No finger may touch the bare metal of the power pins in a car's 230 V charging connector, so each pin needs an insulating tip: four per connector, 80,000 a year. The pin's shank ends 9 mm behind the connector's face, in a bore about 14.5 mm wide; forward from that end stands a stud with a neck 2.8 mm across and 2 mm long, then a head 3.8 mm across and 1.5 mm long, and behind it the 6 mm shank has narrowed at 15° over its last 1.1 mm, to 5.4 mm. The tip must stay behind the face, pass a 6.15 mm hole at assembly, let an O-ring of 6 mm bore slide over it, and run in and out of the car's contact sleeve at every charge without coming off, in rain, at −30 to +50 °C and on a pin warmed by 32 A.

The tip has to insulate, slide and stay on for good. I mould it straight onto the stud in flame-retardant, glass-filled nylon: the plastic closes behind the stud's head and grips a shoulder of (3.8² − 2.8²) × π/4 = 5.2 mm², so it can't pull off without tearing.

It is 5 mm long. That puts 1.5 mm of nylon over the stud and leaves the nose 4 mm behind the face. The gap beside it in the bore is about 4.3 mm, too narrow for a finger to get past to the metal.

Outside it is 6 mm, like the shank, which clears the 6.15 mm hole. At its foot it tapers at 15° over 1.1 mm to meet the pin's own taper at 5.4 mm. A straight foot would leave a step of 0.3 mm there, which would catch the car's sleeve on its way out. A 2 mm radius on the nose leads the sleeve and the O-ring on, and still leaves about 1 mm of nylon at the corner of the stud's head.

The model, in FreeCAD:

```python
"""Pin guard."""

from math import radians, tan

import FreeCAD as App
import Part
from FreeCAD import Vector

POWER_PIN = (6, 29.5, 3.6)
GUARD_L, GUARD_NECK, GUARD_HEAD = 5, (2.8, 2), (3.8, 1.5)  # a power pin's insulating tip; diameter and length of the stud in it
LEAD_IN = 1.1
LEAD_ANGLE = 15


def guard_stud():
    neck = Part.makeCylinder(GUARD_NECK[0] / 2, GUARD_NECK[1])
    head = Part.makeCylinder(GUARD_HEAD[0] / 2, GUARD_HEAD[1], Vector(0, 0, GUARD_NECK[1]))
    return neck.fuse(head).removeSplitter()


radius = POWER_PIN[0] / 2
lead_in = Part.makeCone(radius - LEAD_IN * tan(radians(LEAD_ANGLE)), radius, LEAD_IN)  # meets the pin's lead-in without a step
body = Part.makeCylinder(radius, GUARD_L - LEAD_IN, Vector(0, 0, LEAD_IN))
part = lead_in.fuse(body).removeSplitter()

top_edges = [e for e in part.Edges if e.CenterOfMass.z > GUARD_L - 0.01]
part = part.makeFillet(POWER_PIN[0] / 3, top_edges)

result = part.cut(guard_stud())
Part.show(result)
```
